- Housing at the end of a ball-screw stage. It holds a NEMA 23 motor parallel to the screw, encloses the belt and clamps the screw's bearings.
- Datum: the screw's axis and the case's face toward the stage.
- Motor: 56.4 mm frame, M4 on a 47.14 mm square, pilot 38.1 mm, shaft only 20.6 mm long, nominally 96 mm from the screw. The belt must be tensioned by moving it.
- Both pulleys sit from 10 to 26 mm off the datum face, with 28 mm flanges and set screws at 22.25 mm.
- The outer bearing ring, 22 mm, stands 2.5 mm out of the end block and must be pressed home. The block has M3 threads on a 22 mm square.
- Room: a beam 36.5 mm behind the axis; the front can be reached with a key. A 2 mm lid on six M3 screws closes the side away from the stage.
- Motor torque 1.0 N m, pulley pitch radius 11.5 mm. 10 a year.

The short shaft is the problem. Mounted on the datum face, it would end at 20.6 mm and miss the set screw at 22.25. So the motor's seat is let 4 mm into the case; the shaft then ends at 24.6 mm, past the whole M3 screw. That leaves 2.5 mm of the 6.5 mm floor under the motor, which an M4x8 screw passes with 5.5 mm left for the flange.

I mill the case from one block of 6061, 156 x 60 x 28 mm, with bearing recess, motor seat and slots in one set-up so the shafts stay parallel. The slots give 1 mm either way for tension; the motor's torque makes at most 1.0/0.0115, about 87 N, of belt pull, on top of the tension left in the slack side.

The bearing recess is 2 mm deep for 2.5 mm of ring, so the four M3 screws clamp the ring and not the block. Two 4 mm key holes open to the front only, since the beam blocks the rear, and three M3 threads beside them take a cover strip.

The model, in build123d:

```python
"""Wide belt case. The screw's axis is z, and z = 0 is the face toward the stage; the motor lies toward +x, and -y is the front.
The lines on cables, sockets and terminals belong to the machine's wiring, and do not shape the case."""

import math
from dataclasses import dataclass
from build123d import *

CELL = 40
HALF = CELL / 2
WIDTH = 690
RAIL_X = WIDTH / 2 - HALF
CASTOR_H = 68
CASTOR_PLATE_T = 12
FRAME_BOTTOM = CASTOR_H + CASTOR_PLATE_T
FRAME_TOP = FRAME_BOTTOM + CELL
BAY, OPENING = 150, 370
DEPTH = BAY + 2 * CELL
LOW_BEAM = FRAME_TOP + OPENING
LOW_BAY = LOW_BEAM + 2 * CELL
MID_BEAM = LOW_BAY + BAY
HIGH_BAY = MID_BEAM + 3 * CELL
MID_Z = MID_BEAM + 1.5 * CELL
BRACKET_W = 36
SHEET_T = 2
EDGE = 0.5
FIXED_OD = 22
SHOULDER_D = 18
PILOT = 2.5  # the outer bearing stands proud of the drive end, and centres the belt case
NIP = 0.5  # the case stands off the drive end by more than rings (0.24) and seats (0.1) stray, so that its screws always clamp the outer rings
BELT_PITCH = 3
TEETH = 24
PULLEY_AT = 10
PULLEY_SET = 12.25
CASE_H, CASE_FLOOR, CASE_BOLTS, CASE_ROOM, CASE_R, TENSION = 28, 6.5, 11, 15, 3, 1
KEY_HOLE_D = 4
STRIP_BOLTS = (-20, 62, 79)
WALL = 4
WING = 12
WALL_GAP = 1
COVER_ROOM = 1.5
SUPPLY_AT = (90, 135)
SUPPLY = (215, 115, 30)
DRIVER_X, DRIVER_Y, DRIVER = (-180, -80, 20), -128, (75.5, 118, 34)
UNIT_X = {"Terminals": -70, "Safety relay": -15, "Control supply": 45, "Mains terminals": 100, "Contactor": 155}
UNITS = {"Terminals": (56, 60, 45), "Safety relay": (22.5, 99, 90), "Control supply": (35, 90, 58), "Mains terminals": (24, 60, 45), "Contactor": (45, 58, 70)}
BOARD_AT = (-140, 135)
BOARD_T = 1.6
STANDOFF_H = 10
BOARD_PLUGS = {"supply": (61, 28), "fan": (61, 12), "switched": (61, -12), "brake": (61, -28), "tool": (44, -42),
               "Z driver": (18, -42), "Y driver": (-18, -42), "X driver": (-44, -42),
               "X sensors": (-60, 28), "Y sensors": (-60, 0), "Z sensors": (-60, -28), "USB": (17, 48)}
SOCKETS = ("tool", "Z sensors", "Z motor", "X sensors", "X motor", "Y motor", "Y sensors")
SOCKET_X = -235
SOCKET_MID = 70
SOCKET_PITCH = 36
INLET_AT = (-170, -175)
INLET = (28, 60, 55)
STOP_AT = (0, 20)
PENDANT_SOCKET_AT = (-42, -8)
PITCH = {3: 0.5, 4: 0.7, 5: 0.8, 6: 1, 8: 1.25, 12: 1.75}
CLEAR = {3: 3.4, 4: 4.5, 5: 5.5, 6: 6.6, 8: 9}
COUNTERBORE = {3: 6, 4: 7.5, 5: 9.5, 6: 11, 8: 14}
HIGH = (Align.CENTER, Align.CENTER, Align.MAX)
WAYS = {"+X": (1, 0, 0), "-X": (-1, 0, 0), "+Y": (0, 1, 0), "-Y": (0, -1, 0), "+Z": (0, 0, 1), "-Z": (0, 0, -1)}


def grid(xs, ys):
    return [(x, y) for x in xs for y in ys]


def shifted(at, points):
    return [(at[0] + x, at[1] + y) for x, y in points]


def both(v):
    return (-v, v)


def row(pitch, count, middle=0):
    return [middle + pitch * (k - (count - 1) / 2) for k in range(count)]


@dataclass(frozen=True)
class Holes:
    """Like holes in one face: its outward normal, its place along that, and the holes' other two coordinates."""
    face: str
    level: float
    at: tuple
    d: float
    depth: float
    kind: str = "plain"  # or tapped, reamed, counterbored, countersunk
    blind: bool = False
    head: float = 0
    seat: float = 0

    @property
    def core(self):
        """The drill that goes before a tap or a reamer."""
        return {"tapped": round(self.d - PITCH.get(self.d, 0), 1), "reamed": round(self.d - 0.2, 1)}.get(self.kind, self.d)

    @property
    def drilled(self):
        return self.depth + (2.5 * PITCH[self.d] if self.kind == "tapped" else 1)

    def points(self, down=0):
        k, n = "XYZ".index(self.face[1]), Vector(WAYS[self.face])
        return [Vector(*p[:k], self.level, *p[k:]) - n * down for p in self.at]

    def spots(self, down=0, on=Location()):
        return [on * Location(Plane(p, z_dir=WAYS[self.face])) for p in self.points(down)]

    def seats(self, on):
        """Where the screws' heads bear, with the piece at on."""
        return self.spots(self.seat if self.kind == "counterbored" else 0, on)


def plain(face, level, at, d, depth):
    return Holes(face, level, tuple(at), d, depth)


def tapped(face, level, at, m, depth, blind=True):
    return Holes(face, level, tuple(at), m, depth, "tapped", blind)


def counterbored(face, level, at, m, depth, seat=None):
    return Holes(face, level, tuple(at), CLEAR[m], depth, "counterbored", False, COUNTERBORE[m], seat or m + 0.5)


def drill(holes):
    """Cuts a table of holes into the part that is being built."""
    for h in holes.values():
        with Locations(*h.spots()):
            if h.kind == "counterbored":
                CounterBoreHole(h.d / 2, h.head / 2, h.seat, h.depth)
            elif h.kind == "countersunk":
                CounterSinkHole(h.d / 2, h.head / 2, h.depth, 90)
            else:
                Hole(h.d / 2, h.depth)
            if h.kind == "reamed":
                Cone(h.d / 2, h.d / 2 + 0.3, 0.3, align=HIGH, mode=Mode.SUBTRACT)
            if h.blind:
                Hole(h.core / 2, h.drilled)
        if h.blind:
            with Locations(*h.spots(h.drilled)):
                Cone(0, h.core / 2, 0.3 * h.core, align=HIGH, mode=Mode.SUBTRACT)


def rod(d, start, end, axis="Z", at=(0, 0), mode=Mode.ADD):
    """A cylinder along an axis, in the part that is being built."""
    k = "XYZ".index(axis)
    with Locations(Plane((*at[:k], (start + end) / 2, *at[k:]), z_dir=WAYS["+" + axis])):
        Cylinder(d / 2, abs(end - start), mode=mode)


def lead_in(d, face, level, at=(0, 0)):
    """The chamfer at a bore's mouth."""
    with Locations(*plain(face, level, [at], d, 0).spots()):
        Cone(d / 2, d / 2 + EDGE, EDGE, align=HIGH, mode=Mode.SUBTRACT)


def slab(xs, ys, r=0):
    """A rectangle between two values on each axis, with corners of radius r."""
    with BuildSketch() as s:
        with Locations((sum(xs) / 2, sum(ys) / 2)):
            Rectangle(abs(xs[1] - xs[0]), abs(ys[1] - ys[0]))
        if r:
            fillet(s.vertices(), r)
    return s.sketch


def figure(points, r=0):
    with BuildSketch() as s:
        turning = sum(a[0] * b[1] - b[0] * a[1] for a, b in zip(points, [*points[1:], points[0]]))
        Polygon(*(points if turning > 0 else points[::-1]), align=None)
        if r:
            fillet(s.vertices(), r)
    return s.sketch


@dataclass(frozen=True)
class Motor:
    frame: float
    length: float
    bolts: float
    m: int
    depth: float
    screw: str
    pilot: float
    shaft: float
    shaft_l: float  # from the flange, to NEMA ICS 16
    rotor: float


NEMA23 = Motor(56.4, 56, 47.14, 4, 7, "M4x8", 38.1, 6.35, 20.6, 37)


@dataclass(frozen=True)
class Size:
    """The width of a stage, and its belt drive."""
    name: str
    half: float
    cover_half: float
    end_bolt: float
    mount_y: float
    side: int  # where the sensors are
    motor: Motor
    belt: float
    case_half: float
    case_back: float
    case_beyond: float
    lid_bolts: tuple
    sunk: float = 0  # the motor's seat is let into the case, so that a short shaft reaches past the pulley's set screws

    trunk_half = property(lambda s: s.half - WALL - WALL_GAP)
    wing_in = property(lambda s: s.cover_half + COVER_ROOM)
    wing_half = property(lambda s: s.half + WING)
    centres = property(lambda s: (s.belt - TEETH * BELT_PITCH) / 2)


WIDE = Size("Wide", half=32, cover_half=28, end_bolt=25, mount_y=22.5, side=1, motor=NEMA23, belt=264,
            case_half=30, case_back=25, case_beyond=35, lid_bolts=tuple(grid((-15, 55, 128), both(22))), sunk=4)


def case_outline(s):
    return slab((-s.case_back, s.centres + s.case_beyond), both(s.case_half), 2)


def case_room(s):
    half = s.motor.bolts / 2 + COUNTERBORE[s.motor.m] / 2 + 0.1
    start, end = s.centres - half - TENSION, s.centres + half + TENSION
    return figure([(-CASE_ROOM - 1, CASE_ROOM), (-CASE_ROOM - 1, -CASE_ROOM), (start, -CASE_ROOM), (start, -half), (end, -half),
                   (end, half), (start, half), (start, CASE_ROOM)])


def case_pocket(s):
    with BuildSketch() as pocket:
        add(case_room(s))
        steps = [v for v in pocket.vertices() if v.X > 0 and abs(abs(v.Y) - CASE_ROOM) < 0.01]
        fillet([v for v in pocket.vertices() if v not in steps], CASE_R + 0.2)
    return pocket.sketch


def motor_seat(s, past=0):
    """Runs out through the case's end and both sides."""
    return slab((s.centres - s.case_half - TENSION, s.centres + s.case_beyond + past), both(s.case_half + past))


def motor_bolts(s):
    return grid(row(s.motor.bolts, 2, s.centres), both(s.motor.bolts / 2))


def motor_slots(s):
    """The motor slides in these to tension the belt."""
    with BuildSketch() as room:
        with Locations((s.centres, 0)):
            SlotCenterToCenter(2 * TENSION, s.motor.pilot + 0.1)
        with Locations(*motor_bolts(s)):
            SlotCenterToCenter(2 * TENSION, CLEAR[s.motor.m])
    return room.sketch


KEY_Z = PULLEY_AT + PULLEY_SET


def case_holes(s):
    """The wide case has key holes in its front wall only, and threads for the strip that covers them."""
    keys = grid((0, s.centres), [KEY_Z])
    holes = {"end": counterbored("+Z", CASE_FLOOR, grid(both(CASE_BOLTS), both(CASE_BOLTS)), 3, CASE_FLOOR),
             "lid": tapped("+Z", CASE_H, s.lid_bolts, 3, 8),
             "key": plain("-Y", -s.case_half, keys, KEY_HOLE_D, s.case_half - CASE_ROOM + 1)}
    if s is WIDE:
        return holes | {"strip": tapped("-Y", -s.case_half, grid(STRIP_BOLTS, [KEY_Z]), 3, 5.5)}
    return holes | {"upper key": plain("+Y", s.case_half, keys, KEY_HOLE_D, s.case_half - CASE_ROOM + 1)}


SOCKET_AT = dict(zip(SOCKETS, grid([SOCKET_X], row(-SOCKET_PITCH, len(SOCKETS), SOCKET_MID))))
TERMINAL_PITCH = 8
SOCKET_L = 20
BUTTON_L = 40
cables = []
UP, DOWN, LEFT, RIGHT, FORE, AFT = (WAYS[k] for k in ("+Z", "-Z", "-X", "+X", "-Y", "+Y"))


def frame(origin, x, z):
    return Location(Plane(origin, x_dir=x, z_dir=z))


def point(on, *p):
    return tuple(round(v, 3) for v in (on * Pos(*p)).position)


def cable(d, finish, *path):
    """A cable through corners, which are rounded. A body's name holds for the points after it; a fourth number is a corner's radius."""
    body, corners = "frame", []
    for item in path:
        if isinstance(item, str):
            body = item
        else:
            corners.append((body, Vector(*item[:3]), item[3] if len(item) > 3 else 3.5 * d))
    legs = [(b[1] - a[1]).normalized() for a, b in zip(corners, corners[1:])]
    through = [(corners[0][0], corners[0][1], legs[0])]
    for (body, corner, radius), before, after in zip(corners[1:-1], legs, legs[1:]):
        cut = radius * math.tan(math.radians(before.get_angle(after)) / 2)
        for p, heading in ((corner - before * cut, before), (corner + after * cut, after)):
            if (p - through[-1][1]).length > 0.5:
                through.append((body, p, heading))
    through.append((corners[-1][0], corners[-1][1], legs[-1]))
    cables.append({"d": d, "finish": finish, "through": [[b, [round(v, 2) for v in p], [round(v, 4) for v in h]] for b, p, h in through]})


side_bays = {(sx, z): frame((sx * RAIL_X, DEPTH / 2, z + BAY / 2), (0, sx, 0), (sx, 0, 0)) for sx, z in grid(both(1), (LOW_BAY, HIGH_BAY))}
chassis = frame((0, CELL, MID_Z), LEFT, AFT)
button_bay = side_bays.pop((-1, HIGH_BAY))
buttons = button_bay * Pos(0, 0, BRACKET_W / 2)


def wire(d, finish, start, end, level):
    """Inside the box: off one terminal, across at a level over the electrics plate, and on to the other."""
    cable(d, finish, *[point(chassis, *p) for p in (start, (*start[:2], level), (*end[:2], level), end)])


def supply_pin(k):
    return SUPPLY_AT[0] + SUPPLY[0] / 2 - 7, SUPPLY_AT[1] + 36 - 12 * k, SHEET_T + 22


def unit_pin(name, x, y):
    return UNIT_X[name] + x, y, SHEET_T + UNITS[name][2]


def terminal(k, y):
    """0 to 2: a fuse for each driver; 3 and 4: 0 V of both supplies; 5 and 6: the control's 24 V."""
    return unit_pin("Terminals", TERMINAL_PITCH * (k - 3), y)


def relay_pin(x, y):
    return unit_pin("Safety relay", x, y)


def driver_pin(name, y):
    return DRIVER_X["XYZ".index(name)] + DRIVER[0] / 2 - 6, DRIVER_Y + y, SHEET_T + 24


def board_plug(name, y=0):
    return (*shifted(BOARD_AT, shifted((0, y), [BOARD_PLUGS[name]]))[0], STANDOFF_H + BOARD_T)


def behind_panel(at, depth):
    return (*at, DEPTH - CELL - HALF + BRACKET_W / 2 - depth)


def inlet_pin(x):
    return behind_panel((INLET_AT[0] + x, INLET_AT[1] - 20), INLET[2] - SHEET_T)


def socket_pin(name, x=0):
    return behind_panel((SOCKET_AT[name][0] + x, SOCKET_AT[name][1]), SOCKET_L - SHEET_T)


RED = "red plastic"
BLUE = "blue plastic"
BROWN = "brown plastic"
GREY = "grey plastic"
for k, core in enumerate((BROWN, BLUE)):
    x = TERMINAL_PITCH * (k - 1)
    wire(2.5, core, inlet_pin(16 * k - 8), unit_pin("Mains terminals", x, -24), 100 - 5 * k)
    wire(2.5, core, unit_pin("Mains terminals", x, -10), unit_pin("Control supply", x + 4, -38), 74 + 5 * k)
    wire(2.5, core, unit_pin("Mains terminals", x, 24), unit_pin("Contactor", x - 8, 22), 86 + 5 * k)
    wire(2.5, core, unit_pin("Contactor", x - 8, -22), supply_pin(k), 96 + 5 * k)
for k, name in enumerate("XYZ"):
    wire(2.5, RED, terminal(k, -24), driver_pin(name, -42), 60 + 8 * k)
    wire(2.5, BLUE, terminal(3 + k % 2, -24 if k < 2 else -12), driver_pin(name, -36), 86 + 4 * k)
    wire(5, GREY, driver_pin(name, -22), socket_pin(f"{name} motor"), 120 + 8 * k)
    wire(4, GREY, board_plug(f"{name} driver"), driver_pin(name, 28), (44, 49, 104)[k])
    wire(4, GREY, board_plug(f"{name} sensors"), socket_pin(f"{name} sensors"), 70 + 12 * k)


def behind_buttons(at, depth, k):
    """The end of a lead on a button or socket, and the point where it turns."""
    return [point(buttons, at[0], at[1] + k, SHEET_T - z) for z in (depth, BUTTON_L + 22)]


def to_unit(ends, pin, level):
    (x, _, z), (u, v, w) = ends[-1], point(chassis, *pin[:2], level)
    cable(2, RED, *ends, (x, v, z), (u, v, w), point(chassis, *pin))


for k in both(2.5):
    to_unit(behind_buttons(STOP_AT, BUTTON_L, 4 + k), relay_pin(6, 42 + k), 132 + k)
    cable(2, RED, *behind_buttons(STOP_AT, BUTTON_L, k - 4), *behind_buttons(PENDANT_SOCKET_AT, SOCKET_L, k / 2 + 2.5)[::-1])
    to_unit(behind_buttons(PENDANT_SOCKET_AT, SOCKET_L, k / 2 - 2.5), relay_pin(6, 30 + k), 144 + k)
s = WIDE

with BuildPart() as p:
    extrude(case_outline(s), CASE_H)
    extrude(Plane.XY.offset(CASE_FLOOR) * case_pocket(s), CASE_H, dir=(0, 0, 1), mode=Mode.SUBTRACT)
    extrude(motor_slots(s), CASE_FLOOR, mode=Mode.SUBTRACT)
    if s.sunk:
        extrude(motor_seat(s), s.sunk, mode=Mode.SUBTRACT)
    rod(SHOULDER_D, 0, CASE_FLOOR, mode=Mode.SUBTRACT)
    rod(FIXED_OD, 0, PILOT - NIP, mode=Mode.SUBTRACT)
    lead_in(FIXED_OD, "-Z", 0)
    drill(case_holes(s))

result = p.part
```
